Design the body of a drone's tilting camera head, which holds a camera and an aiming laser. They give off 7 W together. 50 are needed a year.

- Datum: the tilt axis as y, with y = 0 midway between two yoke cheeks 57 mm apart; the view is toward −x.
- The yoke's floor is 37 mm below the axis.
- Camera: 22 mm across, 38 mm long, 5 mm below the axis. Laser: 9 mm across, 28 mm long, 14 mm above it. Both go in from the front.
- Tilt motor: 28 mm across, 12.5 mm thick with its output half, bolted to the cheek at +y. Its fixed half takes M2.5 screws 4 mm ahead of the axis and 4 mm behind it, and its lead runs inward, 7 mm below the axis.
- A cover with the other bearing closes the body at y = −16, with two M3 screws at x = −24.5, z = ±14.
- Tilt: 90° down to 30° up. Outdoor air, rain.

Heat settles the material. The body has about 0.012 m² of outer surface. With 15 W/m²K in moving air, 7 W raises it by 7 / (15 × 0.012) = 39 K, provided the heat spreads. So it is a cup milled from 6061, not plastic.

Its outside is a 36 mm radius round the tilt axis, which clears the yoke's floor by 1 mm at every angle. It stops 0.5 mm short of the cheek. The front is cut flat, 29.5 mm ahead of the axis.

Most walls are 2.5 mm, but the front is 10 mm. That gives camera and laser a long seat for heat-conducting adhesive, and gives the two M3 threads their metal. The two front holes keep 3.3 mm between them.

The camera's hole limits the depth of the lower M3 hole. A 7.5 mm thread needs a hole 9 mm deep, whose edge would be √(7² + 7.75²) = 10.4 mm from the camera's axis and break 0.7 mm into the camera's 11.1 mm radius. So both threads are 5.5 mm deep: the drill stops at 7 mm, √(9² + 7.75²) = 11.9 mm from that axis, and leaves 0.8 mm of metal. The cover's designer is asked for M3 × 8 screws, which enter 4 mm; M3 × 10 would enter 6 mm and jam at the thread's end before the cover is tight.

The motor sits in a pocket 12 mm deep, so the last 0.5 mm of its 12.5 mm makes the running gap. The pocket's inner 6 mm is 28.3 mm wide and holds the fixed half. Round the turning output half that width would leave only 0.15 mm, and the screws' holes let the motor shift by 0.2 mm, so it could rub. The outer 6 mm is therefore 29 mm wide: even with the fixed half against the pocket's wall, the output half keeps 0.5 − 0.15 = 0.35 mm. A 4 mm hole lets its lead in. The open side admits the cutter to the whole inside.

The part in CadQuery (millimetres):

```python
"""Camera head. An aluminium cup that sheds the 7 W of laser and camera into the rotor wash. The tilt motor sits in its floor; camera and laser go in from the front."""

import math
import cadquery as cq

CLEAR = {2.5: 2.9, 3: 3.4, 4: 4.5, 5: 5.5}
PITCH = {2.5: 0.45, 3: 0.5, 4: 0.7, 5: 0.8}
YOKE_WALL = 2.5
HEAD_R = 36
HEAD_HALF = 28
HEAD_FACE = 29.5
HEAD_PLAY = 0.5
TILT_MOTOR, TILT_SCREWS = (28, 6.5, 6), (4, 7)
LENS, LASER = (22, 38, -5), (9, 28, 14)  # diameter, length, height
HEAD_ROUND = 12
HEAD_WALL = 2.5
HEAD_FRONT = 10
HEAD_SCREWS = (-24.5, 14)
HEAD_SCREW_DEEP = 5.5  # the lower hole must end short of the camera's
HEAD_SEAM = HEAD_ROUND - HEAD_HALF
SIDES = (1, -1)


def bore(body, at, along, d, depth):
    """Cuts a round hole in the body."""
    plane = cq.Plane(origin=at, normal=along)
    return body.cut(cq.Workplane(plane).circle(d / 2).extrude(depth))


def tapped(body, at, along, d, depth):
    """A blind thread, drilled three pitches deeper."""
    pitch = PITCH[d]
    body = bore(body, at, along, d, depth)
    return bore(body, at, along, d - pitch, depth + 3 * pitch)


TILT_SEAT = HEAD_HALF + HEAD_PLAY - sum(TILT_MOTOR[1:])


def head_room():
    """The room inside the head."""
    r = HEAD_R - HEAD_WALL
    x = HEAD_FRONT - HEAD_FACE
    z = math.sqrt(r**2 - x**2)
    return (
        cq.Workplane("XZ", origin=(0, TILT_SEAT - YOKE_WALL, 0))
        .moveTo(x, -z)
        .threePointArc((r, 0), (x, z))
        .close()
        .extrude(2 * HEAD_HALF)
        .edges("|Y")
        .fillet(8.5 - HEAD_WALL)
    )


def head_body():
    """What lies to one side of the seam."""
    front = (
        cq.Workplane("YZ", origin=(-HEAD_FACE, 0, 0))
        .rect(4 * HEAD_HALF, 4 * HEAD_R)
        .extrude(-HEAD_R)
    )
    return (
        cq.Workplane("XZ", origin=(0, HEAD_HALF, 0))
        .circle(HEAD_R)
        .extrude(HEAD_HALF - HEAD_SEAM)
        .faces(">Y")
        .edges()
        .fillet(HEAD_ROUND)
        .cut(front)
    )


head = head_body().cut(head_room())
head = bore(head, (0, TILT_SEAT, 0), (0, 1, 0), TILT_MOTOR[0] + 0.3, HEAD_HALF)
head = bore(head, (0, HEAD_HALF - TILT_MOTOR[2], 0), (0, 1, 0), TILT_MOTOR[0] + 1, HEAD_HALF)  # wider round the motor's turning half
for side in SIDES:
    head = bore(head, (side * TILT_SCREWS[0], 0, 0), (0, 1, 0), CLEAR[2.5], HEAD_HALF)
    head = tapped(head, (HEAD_SCREWS[0], HEAD_SEAM, side * HEAD_SCREWS[1]), (0, 1, 0), 3, HEAD_SCREW_DEEP)
head = bore(head, (0, 0, LENS[2] - 2), (0, 1, 0), 4, HEAD_HALF)  # for the motor's lead
for d, _, z in (LENS, LASER):
    head = bore(head, (-HEAD_R, 0, z), (1, 0, 0), d + 0.2, HEAD_R / 2)

result = head
```
